Two connecting rods of a small hand-turned engine swing on this pin, which also holds two neighbouring crank webs together. Measured from the pin's middle:

- Web bosses face each other at 8.05 mm either way, and the pin must keep them there.
- Each boss has a D-shaped socket, 3.82 mm and 2.82 mm over its flat, with both flats on the same side. One socket is 5.3 mm deep. The other goes through an end disc, 4.95 mm deep at the front of the engine and 5.45 mm at the rear, and the pin must not stand out of it. The pin is glued into both.
- Rods and spacers with reamed 4 mm holes turn on the length between.
- Bending at the socket mouth: 120 N mm.

The need is 40 a year, for indoor use.

At the socket's mouth the pin is down to its flatted section, where 120 N mm gives 120 / 3.15 = 38 MPa. A plastic pin printed upright would part between its layers at about 25, and one printed lying down would not be round enough to run on. Drawn 303 stainless rod is round as bought and cuts easily.

The diameter stays at 3.8 mm throughout, which gives the rods 0.2 mm of play. The only work is facing to 25.6 mm, chamfering the rims and milling one flat on each end, 1 mm deep and 4.75 mm long. The flats fix the webs' angle. Their shoulders, 16.1 mm apart, stop on the bosses and fix the distance; the glue keeps the webs from drawing off.

The shallowest socket sets the flats' length: there the pin ends 0.2 mm inside the disc. Both ends are alike, so the pin fits either way round and at either end of the crank.

The model, in CadQuery:

```python
"""End crankpin. It runs along Z from one end at Z = 0, so its middle lies at Z = 12.8; both flats look toward +X."""

import cadquery as cq

PITCH = 26
PAIRS = 4
RUN_HOLE, RUN_PLAY = 4, 0.2  # big ends and spacers, reamed for drawn steel rod
END_FLOAT = 0.4  # across the front wall, given by the drive shaft's shoulders
LEAD_IN = 0.3
PIN_D, PIN_OVER_FLAT = RUN_HOLE - RUN_PLAY, 2.8
END_SETBACK = 0.2  # a shaft stops on the shoulder of its flat, and ends that far inside a through socket
WALL_T = 3
WALL_OVERHANG = 17  # the front wall's outer face, beyond the first bore's axis
RIB_LOW_T = 0.5
PAD_T = 0.3  # the thrust face on the ribs, as wide as the front disc: it also stops the shaft's tilt under a knock
WEB_T = 4.5
COLLAR_T = 0.7
BOSS_L = 2
BORE_Y = [(k - (PAIRS - 1) / 2) * PITCH for k in range(PAIRS)]
WALL_OUTER = BORE_Y[-1] + WALL_OVERHANG
WALL_INNER = WALL_OUTER - WALL_T
RIB_FACE = WALL_INNER - RIB_LOW_T
FRONT_DISC_BACK = RIB_FACE - PAD_T - END_FLOAT / 2
WEB_GAP = PITCH - WEB_T
COLLAR_GAP = WEB_GAP - 2 * COLLAR_T
FRONT_LOBE_T = FRONT_DISC_BACK - BORE_Y[-1] - COLLAR_GAP / 2
END_FLAT_L = BOSS_L + FRONT_LOBE_T - END_SETBACK
JOURNAL_L = COLLAR_GAP - 2 * BOSS_L  # of a crankpin, from shoulder to shoulder
END_PIN_L = JOURNAL_L + 2 * END_FLAT_L
PIN_KEY = (PIN_D, PIN_OVER_FLAT)


def key_flat(key, end, flat_l, way):
    """What a flat takes from the end of a shaft along Z; it runs that way from the end, up to its shoulder."""
    diameter, over_flat = key
    return (
        cq.Workplane("XY")
        .box(diameter, diameter, flat_l, centered=(False, True, True))
        .translate((over_flat - diameter / 2, 0, end + way * flat_l / 2))
    )


length = END_PIN_L
flat_l = END_FLAT_L

pin = (
    cq.Workplane("XY")
    .circle(PIN_D / 2)
    .extrude(length)
    .faces("<Z or >Z")
    .edges()
    .chamfer(LEAD_IN)
    .cut(key_flat(PIN_KEY, 0, flat_l, 1))
    .cut(key_flat(PIN_KEY, length, flat_l, -1))
)

result = pin
```
